A small electric motor in a sealed pump needs a plate that holds it in line and keeps it from turning.

The motor's face has a 17.5 mm boss and two M4 threads, 29 mm apart. The plastic tube round it has a bore of 49.6 mm that steps up to 51.8 mm; the plate stands on this step. The end cap's rim stops 4.0 mm from the step and presses on the plate through an O-ring, 46 × 2.5 mm, which wants about 20 % of squeeze. The cap also has two pegs, about 3.9 mm across at the plate, 17 mm either side of the shaft on the line square to the M4 threads; they end 0.3 mm short of the step's level. The cap itself centres the boss, so the plate must not.

Peak torque is 0.35 N·m; the motor weighs 320 g. The place is dry. 100,000 a year.

Squeezed by 20 %, the O-ring is 2.0 mm high, which leaves 2.0 mm of the 4.0 mm for the plate. Sheet of that thickness is stiff enough to carry the motor from its face, and steel doesn't creep under the screws as plastic would.

At 100,000 a year it is stamped: one station punches the holes, the next blanks the disc. Galvanised sheet will do, since the place is dry and the bare cut edges hardly matter. Tumbling removes burrs that could tilt the plate or nick the ring.

The disc is 51.2 mm across, so it drops into the 51.8 mm seat and rests on the step with 0.8 mm all round. The middle hole is 17.7 mm and the screw holes 4.5 mm, which leaves the centring to the cap.

Two 4.2 mm holes take the pegs. The peak torque puts 0.35 / 0.034 = 10 N on each, about 1.6 MPa on the hole's edge over the 1.7 mm that the peg reaches in.

CAD program (FreeCAD, mm):

```python
"""Motor plate."""

import FreeCAD as App
import Part
from FreeCAD import Vector

SIDES = (1, -1)
MOTOR_PILOT = 17.5
MOTOR_PCD = 29
PLATE_R = 25.6
PLATE_T = 2
KEY_D = 4
KEY_AT = 17
KEY_HOLE, MOTOR_SCREW_HOLE = KEY_D + 0.2, 4.5

plate = Part.makeCylinder(PLATE_R, PLATE_T)
holes = [Part.makeCylinder(MOTOR_PILOT / 2 + 0.1, PLATE_T)]
for s in SIDES:
    holes.append(Part.makeCylinder(MOTOR_SCREW_HOLE / 2, PLATE_T, Vector(s * MOTOR_PCD / 2, 0, 0)))
for s in SIDES:
    holes.append(Part.makeCylinder(KEY_HOLE / 2, PLATE_T, Vector(0, s * KEY_AT, 0)))
plate = plate.cut(holes)

result = plate
Part.show(result)
```
